Please cover the outer end of a hand-racking unit, so that sleeves and hanging leads don't catch on its lock nut and plate corners. There are two units on each machine, so 80 covers a year. One stands upright and the other is turned a quarter, onto its side; above and below are meant as on the upright one.

Distances count outward from the carriage's face. The unit's plate lies from 61 to 71. It is 76 wide and reaches 19.4 above the knob's axis and 49.6 below. The lock nut sits behind it, from 51 to 61. Two M6 screws hold the plate to its standoffs, 27 either side of the axis and 38.7 below it; they are long enough to take up to 3 mm more.

A collet, 20 across, comes out along the knob's axis, and a turning lock knob starts at 76. Behind the unit a toothed rack slides past over the full width, with its outer face at 47.4.

Between the plate at 71 and the lock knob at 76 there is only room for thin sheet. A U of 2 mm DC01 steel, laser cut, folded and painted, takes 2 of those 5 mm and leaves 3 for the knob.

The two M6 screws already there pass through it, so it needs no fixings of its own. The collet comes through a 22 hole.

Inside, the U is 80 wide, which leaves 2 beside the plate at each end. Its flanges reach back to 49. From the sides that hides the whole lock nut, yet it stays 1.6 clear of the moving rack. The flanges' free corners are rounded to 5, because hands pass them.

It is as high as the plate, 69, and open above and below. The rack's teeth lie deeper and are not enclosed.

CAD program (CadQuery, mm):

```python
"""Pinion shield. Y counts outward from the carriage's face; z = 0 lies 9.35 above the knob's axis."""

import cadquery as cq

CLEAR = {3: 3.4, 4: 4.5, 5: 5.5, 6: 6.6, 8: 9, 10: 11, 12: 13.5, 16: 17.5}

MODULE = 1.5
RACK_TIP = -2
KNOB_TEETH, KNOB_SHIFT = 11, 0.4
KNOB_Z = RACK_TIP + MODULE - MODULE * (KNOB_TEETH / 2 + KNOB_SHIFT)
STANDOFFS, STANDOFF_L, UNIT_T, UNIT_W, SHIELD_T = [(-27, -48), (27, -48)], 61, 10, 76, 2
UNIT_LOW, UNIT_HIGH = -59, 10


def block(wide, deep, r, front):
    """Upright block from the flanges' free edges outward, with its outer corners rounded."""
    return (
        cq.Workplane("XY", origin=(0, front, UNIT_LOW))
        .box(wide, deep, UNIT_HIGH - UNIT_LOW, centered=(True, False, False))
        .edges("|Z and >Y")
        .fillet(r)
    )


side, back = UNIT_W / 2 + 1.5 * SHIELD_T, STANDOFF_L + UNIT_T + SHIELD_T / 2
front = back - 23

# Bent sheet with inside radius SHIELD_T
outer = block(2 * side + SHIELD_T, 23 + SHIELD_T / 2, 2 * SHIELD_T, front)
inner = block(2 * side - SHIELD_T, 23 - SHIELD_T / 2, SHIELD_T, front)
part = outer.cut(inner)
part = part.faces("<Y").edges("|X").fillet(5)

outside = cq.Plane(origin=(0, back + SHIELD_T / 2, 0), xDir=(1, 0, 0), normal=(0, -1, 0))
part = (
    part.copyWorkplane(cq.Workplane(outside))
    .pushPoints(STANDOFFS)
    .circle(CLEAR[6] / 2)
    .cutBlind(SHIELD_T)
)
part = (
    part.copyWorkplane(cq.Workplane(outside))
    .center(0, KNOB_Z)
    .circle(22 / 2)
    .cutBlind(SHIELD_T)
)

result = part
```
